The free end of a ball screw turns inside a hollow rod that slides over it. A bush must keep that end from whipping.

- Screw tip: 12 mm journal behind a 20 mm shoulder, whose 1.5 mm chamfer leaves a flat face 17 mm across and lets air into the bush's cored side; a circlip holds the bush, its face 12.2 mm from the shoulder
- Rod bore: 24 mm, smooth, closed at its far end
- Screw speed up to 3,000 rpm; rod speed up to 500 mm/s over 300 mm
- Air must pass the bush freely as the closed space in the rod grows and shrinks
- Radial load: only the screw's own whirl and sag
- Greased once, at assembly
- 2,000 a year

It rubs on steel inside and out with one greasing, so I choose acetal, and at this size it is a simple moulding.

The outside is 23.6 mm, 0.4 under the rod's bore. The tight end of its bore is 12.2 mm on the 12 mm journal. It is 12 mm long, which leaves 0.2 mm of end play at the circlip.

A solid ring nearly 6 mm thick would sink and go out of round. I core it from the shoulder's side into two thin sleeves, about 1.5 to 1.7 mm thick, joined by a 2 mm web at the circlip end. Draft of 0.7° runs on bore and outside.

Six holes through the web, drafted from 1.8 to 1.6 mm, let air by. The circlip's lugs can partly cover two. At 500 mm/s the 24 mm bore moves 226 cm³/s, and through the 8 mm² of the other four that is about 28 m/s even with the outer gap ignored, so hardly any pressure builds.

The part in OpenSCAD (millimetres):

```openscad
// Tip bush. Steadies the free end of the screw inside the rod.

$fn = 96;
eps = 0.01;

TIP_D = 12;
TIP_BUSH_D = 23.6;
TIP_BUSH_L = 12;
TIP_BUSH_WALL = 1.7;
TIP_PLAY = 0.2;
TIP_AIR_D = 1.8;
TIP_AIR_HOLES = 6;
TIP_CHAMFER = 0.5;

function slope(length, angle) = length * tan(angle);

// The point at a distance from one corner towards another.
function along(from, to, distance) = from + (to - from) * distance / norm(to - from);

TIP_AIR_R = (TIP_BUSH_D + TIP_D) / 4;

lean = slope(2 * TIP_BUSH_L, 0.7);
floor_z = TIP_BUSH_L - 2;

// A turned outline, as radius and z.
module half_section() {
    outer_foot = [TIP_BUSH_D / 2, 0];
    outer_top = [(TIP_BUSH_D - lean) / 2, TIP_BUSH_L];
    bore_top = [(TIP_D + TIP_PLAY) / 2, TIP_BUSH_L];

    polygon([
        [(TIP_D + TIP_PLAY + lean) / 2, 0],
        [TIP_D / 2 + TIP_BUSH_WALL, 0],
        [(TIP_D + lean) / 2 + TIP_BUSH_WALL, floor_z],
        [(TIP_BUSH_D - lean) / 2 - TIP_BUSH_WALL, floor_z],
        [TIP_BUSH_D / 2 - TIP_BUSH_WALL, 0],
        outer_foot,
        along(outer_top, outer_foot, TIP_CHAMFER),
        along(outer_top, bore_top, TIP_CHAMFER),
        bore_top
    ]);
}

module bush() {
    difference() {
        rotate_extrude() half_section();

        for (i = [0 : TIP_AIR_HOLES - 1])
            rotate([0, 0, i * 360 / TIP_AIR_HOLES])
                translate([TIP_AIR_R, 0, floor_z - eps])
                    cylinder(r1 = TIP_AIR_D / 2, r2 = TIP_AIR_D / 2 - 0.1, h = TIP_BUSH_L - floor_z + 2 * eps);
    }
}

bush();
```
